- Joins one pole of twelve outlets in a row. Two in each product, 20,000 a year.
- Contact pins: twelve, 30.75 mm apart, each 4.56 mm wide along the row and 0.91 mm thick. Each outlet can float about 0.2 mm along the row.
- The bar rests on shoulders 5.76 mm wide at the foot of the pins; the pins stand 3 mm beyond the shoulders and are soldered by iron.
- Supply and branch wires, up to 12 AWG, are soldered on between outlets, at places chosen during wiring.
- Current: 16 A continuous. All of it may pass any one section; keep under 5 A/mm².
- A row of earthed pins ends 1.8 mm short of the bar's plane; their near faces lie 5.7 mm to one side of the contact pins' centre line. Keep at least 2 mm of air.
- Assemblers should not have to look which way round it goes.

The narrowest section decides this bar, since all 16 A may cross it. I take copper strip 6.35 × 1.21 mm. At a 2.6 mm wire hole, 3.75 × 1.21 = 4.5 mm² remains, which makes 3.5 A/mm². The half width of 3.2 mm leaves 2.5 mm sideways to the earthed pins.

Twelve slots of 5.06 × 1.2 mm take the pins. The 0.5 mm of play along the row absorbs the outlets' float and lets solder in, yet the slot is still shorter than the 5.76 mm shoulder, so the bar can't slide down.

A wire hole lies midway between each pair of slots, eleven in all, so a wire can join wherever it arrives. Slots and holes are symmetrical about the middle, and the bar fits either way round. It ends 6 mm beyond the last slot's centre, 350 mm long in all.

It is pierced and sheared from strip, then tinned for soldering.

CAD program (FreeCAD, mm):

```python
"""Bus bar."""

import FreeCAD as App
import Part
from FreeCAD import Vector

TAIL_SLOT = 1.2
OUTLETS = 12
OUTLET_PITCH = 30.75
STRIP = 0.91
FOLD_R = 2 * STRIP
BLADE_BOX = (-5, 4.7)  # the folded contact that ends in a pin: its open heel and the inside of its fold, along the row
BLADE_TAIL_W = 2 * (BLADE_BOX[1] - FOLD_R)
PIN_STEP = 0.6
PIN_PLAY = 0.5
BAR_T = 1.21
BAR_W = 6.35
BAR_END = 6
WIRE_HOLE = 2.6
BAR_SLOTS = [(i - (OUTLETS - 1) / 2) * OUTLET_PITCH for i in range(OUTLETS)]
BUS_BAR = (BAR_SLOTS, BLADE_TAIL_W, [x + OUTLET_PITCH / 2 for x in BAR_SLOTS[:-1]])  # slots, width of the pins' shoulders, wire holes


def bar_slot(tail_w):
    return tail_w - 2 * PIN_STEP + PIN_PLAY, TAIL_SLOT


def bar_length(slots, holes):
    return 2 * (max(slots + holes) + BAR_END)


def bus_bar(slots, tail_w, holes):
    length = bar_length(slots, holes)
    slot_l, slot_w = bar_slot(tail_w)
    bar = Part.makeBox(length, BAR_W, BAR_T, Vector(-length / 2, -BAR_W / 2, -BAR_T))
    cuts = [Part.makeBox(slot_l, slot_w, BAR_T, Vector(x - slot_l / 2, -slot_w / 2, -BAR_T)) for x in slots]
    cuts += [Part.makeCylinder(WIRE_HOLE / 2, BAR_T, Vector(x, 0, -BAR_T)) for x in holes]
    return bar.cut(cuts)


result = bus_bar(*BUS_BAR)
Part.show(result)
```
